Each shoulder of a reception robot has an inner part that carries one shaft bearing, the motor and the joint's end sensing. Four a year.

Datum: shoulder axis; x down, y forward.
- Flanged bearing UCFL206: M14 bolts at x = ±58.5, 6 mm dowels at (±41, -17). Load 800 N square to the shaft.
- Four pillars with M6 threads at (-58, ±82) and (77, ±82) join it to the outer plate.
- Gearmotor below the axis: 70 mm square, M5 on a 58 mm square, 28 mm boss. A 500 mm belt with 5 mm pitch runs over 20 and 60 teeth. The motor must come 10 mm nearer for fitting and go 3 mm further for tightening.
- A cam turns with the 30 mm shaft: lobe radius 42 mm, tail 28 mm wide reaching radius 86, pointing to -y at mid-range. Travel is 105°. Two V3 microswitches act 2° before each end, and stops act 5° past it, at 24 N m.

Everything here acts in one plane or stands square to it, so a flat plate is enough. I laser-cut it from 6 mm 6061-T6, which takes M3 threads for the switches and reamed seats for the dowels.

The belt fixes the motor 146.5 mm below the shaft. The plate is therefore 188 mm wide round bearing and pillars and narrows to 84 mm round the motor. Four 5.5 mm slots and a long opening for the boss give 10 mm of slack and 3 mm of take-up.

Two M8 bolts serve as stops. With 13 mm heads and a 28 mm tail at 80 mm radius, they belong 72.3° to each side of the tail's mid position, at (±76, -24). The tail's flat side meets a head √(80² − 20.5²) = 77.3 mm along the tail, so a stop takes 24/0.0773 = 310 N.

The dowels carry the bearing's load, so the 15 mm bolt holes can be loose. A 34 mm hole clears the shaft, and there is a 90 × 36 mm opening at the rear.

CAD program (CadQuery, mm):

```python
"""Drive plate."""

import math
import cadquery as cq

SHOULDER_RANGE = (-15, 90)
BELT_SLACK = 10
BELT_TAKE_UP = 3
MOTOR_PITCH, MOTOR_THREAD, MOTOR_SHAFT = 58, 5, 12
DRIVE_TEETH, SHOULDER_TEETH = 20, 60  # HTD 5M
SHOULDER_BORE = 30
BELT_LENGTH = 500
BELT_PITCH = 5
CAM_BASE, STOP_R, TAIL = 38, 80, 28  # cam and stops of the joint
SWEEP = SHOULDER_RANGE[1] - SHOULDER_RANGE[0]
LOBE_R = 12
LOBE_H = 4
OVERRUN = 5
STOP_HEAD = 13
SWITCH_T, SWITCH_HOLES, ROLLER_AT, ROLLER_R = 10.3, [(-11.1, 5.15), (11.1, -5.15)], (12.7, 17), 2.4  # V3 microswitch
THICK = 6
UNIT_PITCH = 117
DOWEL_D = 6
UNIT_DOWELS = [(-41, -17), (41, -17)]
DRIVE_PILLARS = [(x, y) for x in (-58, 77) for y in (-82, 82)]
CLEAR = {3: 3.4, 3.5: 4, 4: 4.5, 5: 5.5, 6: 6.6, 8: 9, 10: 11, 14: 15}
FLIP = cq.Location((0, 0, 0), (1, 0, 0), 180)


def polar(radius, angles):
    return [(radius * math.cos(math.radians(a)), radius * math.sin(math.radians(a))) for a in angles]


def square(pitch, at=(0, 0)):
    return [(at[0] + a * pitch / 2, at[1] + b * pitch / 2) for a in (-1, 1) for b in (-1, 1)]


def turned(angle):
    return cq.Location((0, 0, 0), (0, 0, 1), angle)


def window(at, w, h, r=10):
    return (
        cq.Workplane("XY")
        .box(w, h, THICK, centered=(True, True, False))
        .edges("|Z")
        .fillet(r)
        .translate((at[0], at[1], 0))
    )


def pitch_r(teeth):
    return teeth * BELT_PITCH / (2 * math.pi)


def centres(small_teeth, large_teeth, length):
    small, large = pitch_r(small_teeth), pitch_r(large_teeth)
    free = length - math.pi * (small + large)
    return round((free + math.sqrt(free ** 2 - 8 * (large - small) ** 2)) / 4, 1)


def switch_places():
    """Two limit switches whose rollers meet the cam's lobe two degrees before each end of the range."""
    lobe, roller = CAM_BASE + LOBE_H - LOBE_R, CAM_BASE + ROLLER_R + 0.3
    touch = math.degrees(math.acos((lobe ** 2 + roller ** 2 - (LOBE_R + ROLLER_R) ** 2) / (2 * lobe * roller)))
    first = (
        turned(SWEEP / 2 + touch - 2)
        * cq.Location((roller, 0, 0))
        * turned(90)
        * cq.Location((-ROLLER_AT[0], -ROLLER_AT[1], 0))
    )
    return [first, cq.Location((0, 0, SWITCH_T)) * FLIP * first]


def spots(places, points):
    return [(place * cq.Location((x, y, 0))).toTuple()[0][:2] for place in places for x, y in points]


def stop_bolts(middle):
    """Two M8 bolts whose heads stop a tail that swings about the angle middle."""
    swing = SWEEP / 2 + OVERRUN + math.degrees(math.asin((TAIL + STOP_HEAD) / 2 / STOP_R))
    return polar(STOP_R, (middle - swing, middle + swing))


def tension_slots(body, points, d):
    """They let a motor come toward the large pulley while the belt goes on, and take the belt up."""
    middles = [(x + (BELT_TAKE_UP - BELT_SLACK) / 2, y) for x, y in points]
    return body.pushPoints(middles).slot2D(BELT_SLACK + BELT_TAKE_UP + d, d).cutThruAll()


motor = centres(DRIVE_TEETH, SHOULDER_TEETH, BELT_LENGTH)
plate = (
    cq.Workplane("XY")
    .polyline([(-90, -94), (90, -94), (motor + 44, -42), (motor + 44, 42), (90, 94), (-90, 94)])
    .close()
    .extrude(THICK)
    .edges("|Z")
    .fillet(10)
    .faces(">Z")
    .workplane(origin=(0, 0, 0))
    .pushPoints([(0, 0)])
    .hole(SHOULDER_BORE + 4)
    .pushPoints(spots([turned(90) * p for p in switch_places()], SWITCH_HOLES))
    .hole(3)
    .pushPoints(stop_bolts(270))
    .hole(CLEAR[8])
)
plate = tension_slots(plate, [(motor, 0)], MOTOR_SHAFT + 16.5)
plate = tension_slots(plate, square(MOTOR_PITCH, (motor, 0)), CLEAR[MOTOR_THREAD])
plate = (
    plate.pushPoints(polar(UNIT_PITCH / 2, (0, 180)))
    .hole(CLEAR[14])
    .pushPoints(UNIT_DOWELS)
    .hole(DOWEL_D)
    .pushPoints(DRIVE_PILLARS)
    .hole(CLEAR[6])
    .cut(window((10, -64), 90, 36))
)

result = plate
```
